The cylinder of a grab needs an eye at each end, and one design should serve both.

Work from the pin's axis, which crosses the cylinder's axis at a right angle. The pin is 40 mm and runs in two pressed bushes, 50 mm outside and 40 mm long, end to end. The yoke's bosses leave 82 mm between their faces. The yoke bends round the eye with an inside radius of 40 mm.

Toward the cylinder, the eye's mounting face is 35 mm from the pin's axis. One eye meets a base cap with a 68 mm face, the other a 45 mm rod. Both are welded.

Load: 110.6 kN pushing, 75.6 kN pulling. Used outdoors; 300 a year.

Pulling is the case that can tear an eye. With a 50 mm bore in a 70 mm body, 80 mm high, the two sides have 20 × 80 = 1,600 mm² between them. At 75.6 kN that is 47 N/mm².

The 80 mm height is just the two bushes, and leaves 1 mm to each yoke boss. The back is round at 35 mm radius, 5 mm inside the yoke's bend. The front is a full flat, 70 × 80 mm, which covers the cap's 68 mm face as well as the smaller rod.

S355 welds readily to both. The outline is milled from both ends. The bore is finished only after welding, since the heat would pull it out of round and out of square with the cylinder. Chamfers of 1 mm start the bushes.

The model, in OpenSCAD:

```openscad
// Cylinder eye. Its bore on z; the flat, toward -x, is welded to the base cap or the rod.

$fn = 96;

LEAD_IN = 1;
EYE_SEAT = 50;
EYE_D = 70;
EYE_H = 80;

eps = 0.01;

// A bore through h, centred on z, with a lead-in at each end
module bore(d, h) {
    r = d / 2;
    rotate_extrude()
        polygon([
            [0, -h / 2 - eps],
            [r + LEAD_IN + eps, -h / 2 - eps],
            [r, -h / 2 + LEAD_IN],
            [r, h / 2 - LEAD_IN],
            [r + LEAD_IN + eps, h / 2 + eps],
            [0, h / 2 + eps]
        ]);
}

module eye() {
    difference() {
        linear_extrude(height = EYE_H, center = true)
            union() {
                circle(d = EYE_D);
                translate([-EYE_D / 2, -EYE_D / 2])
                    square([EYE_D / 2, EYE_D]);
            }
        bore(EYE_SEAT, EYE_H);
    }
}

eye();
```
